We need a buoyancy piece that helps a pool cleaner sink feet down. Four go in each cleaner, 240,000 a year.

Each slips over an upright round post inside the flooded body. Take the shoulder at the post's foot as zero. The post is 11.1 mm across there and 10.6 mm across at 26 mm up. At 30.5 mm another part's post, 9.5 mm across, meets it end to end, and the space round that post stays open. At two of the four places a wall stands 18.7 mm from the post's centre at the foot and 18.9 mm at 26 mm up; at 30.5 mm it steps in to 17.6 mm and leans further in above. Elsewhere 20 mm are free.

Each piece must lift with at least 0.2 N net of its own weight. It must stay on its post by itself while the body is being closed, without glue. It sits in chlorinated or salt water at 10 to 35 °C and carries no other load.

Lift without a sealed hollow means closed-cell foam, moulded to shape. A hollow float could leak; foam keeps its lift when it is scratched.

The piece is a plain ring, 38 mm across and 26 mm high, which ends 4.5 mm below the other part. At its foot it presses 0.3 mm into the nearest wall, and the foam gives way; elsewhere it has at least 1 mm. Its volume is about 25.8 cm³, so it displaces 0.25 N of water. Foam of 100 kg/m³ would take 0.03 N of that and leave 0.23 N. At the floor of a pool 3 m deep the water adds 0.3 bar. A soft foam, in which only the trapped air resists, would shrink there by about 20% and leave 0.18 N, which is too little. So the foam must be stiff enough to shrink by no more than 10% under a lasting 0.3 bar, which leaves 0.2 N.

The bore tapers from 10.6 mm at the foot to 9.8 mm at the top, so it is 0.5 to 0.8 mm smaller than the post. The foam gives way and grips. At the two places without the near wall, only this grip keeps the ring down in use; if it slackens, the ring rises along the upper post and still lifts. The outside narrows by 0.9 mm a side towards the top, so the ring draws from its mould, and the top edge is rounded by 3 mm.

The part in build123d (millimetres):

```python
"""Float."""

from math import atan2, cos, tan
from build123d import *

POST_D = 9.5
FLOAT_D = 38
FLOAT_H = 26
UP = Vector(0, 0, 1)


def outline(corners, inset=0):
    """Sketch of a polygon; a corner is (x, y) or (x, y, radius)."""
    corners = [(Vector(c[0], c[1]), c[2] if len(c) > 2 else 0) for c in corners]
    if sum(a.cross(b).Z for (a, _), (b, _) in zip(corners, corners[1:] + corners[:1])) < 0:
        corners.reverse()
    arcs = []
    for k, (point, radius) in enumerate(corners):
        come, go = (point - corners[k - 1][0]).normalized(), (corners[(k + 1) % len(corners)][0] - point).normalized()
        bend = atan2(come.cross(go).Z, come.dot(go))
        inward = UP.cross(come + go).normalized()
        point += inward * (inset / cos(bend / 2))
        hand = 1 if bend > 0 else -1
        radius = max(radius - hand * inset, 0) if radius else 0
        reach = radius * abs(tan(bend / 2))
        arcs.append((point - come * reach, point + inward * (hand * radius * (1 / cos(bend / 2) - 1)), point + go * reach))
    edges = []
    for arc, following in zip(arcs, arcs[1:] + arcs[:1]):
        if (arc[0] - arc[2]).length > 1e-6:
            edges.append(Edge.make_three_point_arc(*arc))
        edges.append(Edge.make_line(arc[2], following[0]))
    return Face(Wire(edges))


def lathe(profile, centre=(0, 0), mode=Mode.ADD):
    """A section (r, z), revolved about an upright axis."""
    return revolve(Pos(*centre) * (Plane.XZ * outline(profile)), Axis((*centre, 0), UP), mode=mode)


with BuildPart() as body:
    lathe([(POST_D / 2 + 0.55, 0), (FLOAT_D / 2, 0), (FLOAT_D / 2 - 0.9, FLOAT_H, 3), (POST_D / 2 + 0.15, FLOAT_H)])

result = body.part
```
